A benchtop machine's base is a welded steel tub, and this piece closes the 25 mm space between the tub's right wall and the machine's outside, where cables run with their outer sides up to 22.3 mm from the wall. Measured from the bench and the machine's front, the tub's underside is at 12 mm with a corner rounded to 4.6 mm; the deck's top is at 176 mm; the 1.9 mm front panel rises upright to 38 mm and then leans back 32°; and the rear panel's inner face is at 778.5 mm, its top corner sloping from 176 mm high at the wall to 156 mm at the outside. A column beside the wall passes down through the top to 50 mm, its cable duct, from 558.8 to 683.2 mm, to 150 mm; the piece bears only hands and knocks, and 300 are needed a year.

The cables leave only 2.7 mm to the outside, so the wall must be thin. Steel sheet of 1.52 mm puts the inner face 23.5 mm from the tub and leaves 1.2 mm. DC01 folds and welds well, and laser and press brake need no tool of their own.

Two bends make the section. The lower flange reaches 1 mm under the tub's rounded corner, where it can be welded. The upper bend turns the sheet inward along the rear panel's sloping corner and ends at the deck's edge, cut square to the sheet.

The front edge follows the inner face of the leaning panel, so the panel covers it. The notch for column and duct is 0.3 mm clear in front, behind and below. This takes up welding error and still looks closed.

CAD program (build123d, mm):

```python
"""Right cheek. x = 0 is the machine's middle, with the tub's right wall at x = 330; y = 0 is the machine's front, z = 0 the bench."""

import math
from build123d import *

CUT = Mode.SUBTRACT
PANEL = 1.52
SHEET = 1.9


def pair(half, middle=0):
    return (middle - half, middle + half)


def cos(degrees):
    return math.cos(math.radians(degrees))


def tan(degrees):
    return math.tan(math.radians(degrees))


BASE_HALF, CORE, BASE_D = 355, 330, 780
FLOOR_Z, SKIRT_Z, DECK_Z, SLOPE, CHEEK_DROP = 12, 38, 176, 32, 20
REAR_Y = BASE_D - PANEL
POST_Y = (560, 682)
DUCT_Z = 150


def outline(corners):
    """A sketch through corners (u, v) or (u, v, radius)."""
    points = [c[:2] for c in corners]
    if sum(a[0] * b[1] - b[0] * a[1] for a, b in zip(points, points[1:] + points[:1])) < 0:
        points.reverse()
    with BuildSketch() as sketch:
        Polygon(*points, align=None)
        for u, v, radius in [c for c in corners if len(c) == 3 and c[2]]:
            fillet(sketch.vertices().sort_by_distance((u, v, 0))[0], radius)
    return sketch.sketch


def prism(axis, corners, span, mode=Mode.ADD):
    """Extrudes an outline over a span of x (corners are y, z), y (x, z) or z (x, y)."""
    low, high = sorted(span)
    plane = {"x": Plane.YZ.offset(low), "y": Plane.XZ.offset(-high), "z": Plane.XY.offset(low)}[axis]
    extrude(plane * outline(corners), amount=high - low, dir=plane.z_dir, mode=mode)


def block(xs, ys, zs, mode=Mode.ADD):
    with Locations(tuple(sum(span) / 2 for span in (xs, ys, zs))):
        Box(*(abs(b - a) for a, b in (xs, ys, zs)), mode=mode)


def folded(axis, line, t, span, radius=None):
    """Sheet of thickness t on the left of a line of corners, bent to one inside radius (t if not given)."""
    radius = radius or t
    ways = [(Vector(b) - Vector(a)).normalized() for a, b in zip(line, line[1:])]
    near, far = [], []
    for point, a, b in zip(line, ways[:1] + ways, ways + ways[-1:]):
        across = Vector(-(a + b).Y, (a + b).X) * t / (1 + a.dot(b))
        turn = a.cross(b).Z
        radii = (0, 0) if abs(turn) < 1e-9 else (radius + t, radius) if turn > 0 else (radius, radius + t)
        near.append((*point, radii[0]))
        far.append((point[0] + across.X, point[1] + across.Y, radii[1]))
    prism(axis, near + far[::-1], span)


def slope_y(z, behind=0):
    """Where the base's sloping front, or a face behind it, lies at this height."""
    return (z - SKIRT_Z) * tan(SLOPE) + behind / cos(SLOPE)


def trim_to_front():
    """Cuts away what would stand in the front panel."""
    knee = SKIRT_Z - SHEET * tan(SLOPE / 2)
    prism("x", [(-1, 0), (SHEET, 0), (SHEET, knee, SHEET), (slope_y(DECK_Z + 1, SHEET), DECK_Z + 1), (-1, DECK_Z + 1)], pair(BASE_HALF + 1), CUT)


width = BASE_HALF - CORE
top, shoulder = Vector(CORE, slope_y(DECK_Z, SHEET), DECK_Z), Vector(BASE_HALF, slope_y(DECK_Z - CHEEK_DROP, SHEET), DECK_Z - CHEEK_DROP)
with BuildPart() as part:
    folded("y", [(CORE - 1, FLOOR_Z), (BASE_HALF, FLOOR_Z), (BASE_HALF, shoulder.Z), (CORE + width / 20, DECK_Z - CHEEK_DROP / 20)], PANEL, (0, REAR_Y))
    trim_to_front()
    with BuildSketch(Plane(top, x_dir=shoulder - top, z_dir=(CHEEK_DROP, 0, width))):  # the chamfer's end is square to the sheet
        Rectangle((shoulder - top).length, 4, align=(Align.MIN, Align.MAX))
    extrude(amount=-PANEL, mode=CUT)
    block((CORE, BASE_HALF), (POST_Y[0] - PANEL, POST_Y[1] + PANEL), (DUCT_Z - 0.3, DECK_Z), CUT)

result = part.part
```
